- Long side member of an overhead trolley; it carries two wheels and must catch the trolley if one fails.
- Datum: mid-length, the vertical plane on which the wheels' bosses sit, and the top face of the rail's upper flange.
- Wheel axles, M12: ±465 mm along, 48 mm down. Wheel centres stand 26.5 mm outboard. Each axle has a boss of 68 mm diameter, welded on.
- Rail: upper flange 6 mm thick, from 16 to 48 mm outboard.
- Two cross members: M10 through their end tabs at ±230, 8 mm down; M10 upright at ±170, 32 mm inboard, on a level face 79 mm down.
- Guide-roller straps on that same face: M8 at ±498 and ±547, 35 mm inboard. Their gussets: M8 at ±547, 13 mm down.
- Shut-off valve on that same face, on one of the trolley's two beams: M5 at ±28, 32 mm inboard.
- Keeper, a stirrup under the outward flange of that same beam: M4, tapped in the flange at mid-length, 23 mm outboard. Over the rail its cheeks stop 5 mm short.
- Each wheel loads it with 2.0 kN upward or 1.1 kN downward.
- Indoor factory; 300 a year.

The part needs an upright face for the axles, a level face inboard for cross members and straps, and something over the rail outboard. A Z section gives all three from one sheet with two bends, so I laser-cut and fold it from 5 mm S235. The bosses reach 8 mm past the flat, over the lower bend, where a gap of up to 4 mm opens. So I have them welded only where they touch, and the gap stays open: that leaves about 165 mm of seam for 2.0 kN.

The inward flange is 52 mm wide and takes the upright bolts. The outward flange reaches 38 mm, so it overlaps the rail's flange by 22 mm. It runs 16 mm above the rail: clear in service, and a short drop if a wheel fails and the guide roller beside it, which lands first, gives way. On the beam with the keeper, the keeper's cheeks touch before the flange. Its end corners are cut off at 16 mm.

The length of 1,120 mm leaves 13 mm beyond the last bolts. Between wheel and cross member the moment is 2,000 × 235 = 470,000 N mm. On a section modulus of about 28,000 mm³ that is 17 MPa; the skew of a Z raises it to about 37 MPa. The wheel also stands 29 mm from mid-web and twists the beam with 2,000 × 29 = 58,000 N mm, which makes about 38 MPa of shear in the open 5 mm section. Together they count as about 75 MPa, still far below 235 MPa. The window at mid-length has no duty here.

The part in build123d (millimetres):

```python
"""Side beam. Z section, drawn upside down: z points down in service, and the top face of the rail's upper flange is at z = 21. y points outward from the web.
In service the low flange lies over the rail, and lands on it if a wheel and the guide roller beside it fail."""

import math
from collections import namedtuple
from build123d import *

frame_t, frame_r = 5, 5
beam_length, beam_height, web_y, top_flange, low_flange = 1120, 105, 327, 52, 38
window_w, window_h, window_z = 36, 34, 46
top_bolt_x, top_bolt_y, web_bolt_x, web_bolt_z = 170, 295, 230, 29
wheel_x = 465
wheel_z = 69  # the axle's boss is welded only on the flat of the web, which ends at z = 95
bracket_bolt_x, bracket_bolt_y, cheek_bolt_z = (498, 547), 292, 34
keeper_bolt_y = 350
valve_screw_x = 28
valve_screw_y = 295
PITCH = {3: 0.5, 4: 0.7, 5: 0.8, 6: 1, 8: 1.25, 10: 1.5, 12: 1.75}
G18 = (9.73, 0.907)
G14 = (13.16, 1.337)
G38 = (16.66, 1.337)
CORE = {3: 2.5, 4: 3.3, 5: 4.2, 6: 5, 8: 6.8, 10: 8.5, 12: 10.2, G18[0]: 8.8, G14[0]: 11.8, G38[0]: 15.25}
Z = Vector(0, 0, 1)
SIDES = (1, -1)


def outline(*corners):
    """A face through corners (x, y). A third number rounds that corner, or chamfers it if negative."""
    spots, turns = [Vector(c[0], c[1]) for c in corners], []
    for k, corner in enumerate(corners):
        p, size = spots[k], corner[2] if len(corner) > 2 else 0
        a, b = (spots[k - 1] - p).normalized(), (spots[(k + 1) % len(spots)] - p).normalized()
        half_angle = math.radians(a.get_angle(b)) / 2
        back = size / math.tan(half_angle) if size > 0 else -size
        crown = p + (a + b).normalized() * (size / math.sin(half_angle) - size) if size > 0 else None
        turns.append((p + a * back, crown, p + b * back))
    edges = []
    for (start, crown, end), after in zip(turns, turns[1:] + turns[:1]):
        if crown:
            edges.append(Edge.make_three_point_arc(start, crown, end))
        elif (end - start).length > 1e-6:
            edges.append(Edge.make_line(start, end))
        if (after[0] - end).length > 1e-6:
            edges.append(Edge.make_line(end, after[0]))
    face = Face(Wire(edges))
    return face if face.normal_at().Z > 0 else -face


def rectangle(x0, y0, x1, y1, r=0):
    return outline((x0, y0, r), (x1, y0, r), (x1, y1, r), (x0, y1, r))


def half_section(*corners):
    """Corners (radius, z) of a piece that is turned about z."""
    return Plane.XZ * outline(*corners)


def folded(path, t, r):
    """Section of a bent sheet: one face follows path, the metal lies to its left, bends have the inner radius r."""
    spots = [Vector(*p) for p in path]
    lefts = [Z.cross((b - a).normalized()) for a, b in zip(spots, spots[1:])]
    near, far = [], []
    for p, a, b in zip(spots, lefts[:1] + lefts, lefts + lefts[-1:]):
        turn, q = a.cross(b).Z, p + (a + b) * (t / (1 + a.dot(b)))
        radii = (0, 0) if abs(turn) < 1e-6 else (r + t, r) if turn > 0 else (r, r + t)
        near.append((p.X, p.Y, radii[0]))
        far.append((q.X, q.Y, radii[1]))
    return outline(*near, *far[::-1])


def toward(at, way, x_dir=None):
    """The place whose z axis points that way."""
    return Location(Plane(Vector(at), x_dir=x_dir, z_dir=way))


Bore = namedtuple("Bore", "at along d depth tap tap_depth pitch sink ream", defaults=(0, 0, 0, 0, 0))


def tapped(at, along, thread, length, depth=None):
    """A tapped hole; thread is a metric size, or (diameter, pitch)."""
    size, pitch = thread if isinstance(thread, tuple) else (thread, PITCH[thread])
    return Bore(Vector(at), Vector(along), CORE.get(size, size - pitch), depth or length + 3 * pitch, size, length, pitch)


def drill(bores):
    """Drills these holes in the piece that is being built."""
    for b in bores:
        r, mouth = b.d / 2, max(b.d, b.tap, b.sink) / 2
        steps = [(mouth, b.tap_depth), (r, b.tap_depth)] if b.tap else [(mouth, 0), (r, mouth - r)] if b.sink else []
        tool = half_section((0, -0.5), (mouth, -0.5), *steps, (r, b.depth), (0, b.depth + 0.6 * r))
        add(Solid.revolve(tool, 360, Axis.Z).moved(toward(b.at, b.along)), mode=Mode.SUBTRACT)


def pierce(plane, spots, d, reach=20):
    """Round holes through the wall that lies on plane."""
    with Locations(plane), Locations(*spots):
        Hole(d / 2, reach)


beam_holes = [tapped((0, keeper_bolt_y - web_y, frame_t), -Z, 4, frame_t)]

end = beam_length / 2
with BuildPart() as beam:
    section = folded([(-top_flange, beam_height), (0, beam_height), (0, frame_t), (low_flange, frame_t)][::-1], frame_t, frame_r)
    extrude(Plane.YZ * section, end, both=True)
    for side in SIDES:
        extrude(outline((side * end, low_flange), (side * (end - 16), low_flange), (side * end, low_flange - 16)), frame_t, mode=Mode.SUBTRACT)
    top, web = Plane.XY.offset(beam_height), Plane.XZ
    for spots, d in (([(top_bolt_x, top_bolt_y), (267, 290), (427, 290)], 11), ([(x, bracket_bolt_y) for x in bracket_bolt_x], 9), ([(valve_screw_x, valve_screw_y), (50, 302)], 5.5)):
        pierce(top, [(side * x, y - web_y) for x, y in spots for side in SIDES], d)
    for x, z, d in ((wheel_x, wheel_z, 13), (web_bolt_x, web_bolt_z, 11), (bracket_bolt_x[1], cheek_bolt_z, 9), (bracket_bolt_x[1], 62, 6.6)):
        pierce(web, [(x, z), (-x, z)], d, 6)
    extrude(web * rectangle(-window_w / 2, window_z - window_h / 2, window_w / 2, window_z + window_h / 2, 2.5), frame_t, both=True, mode=Mode.SUBTRACT)
    drill(beam_holes)

result = beam.part
```
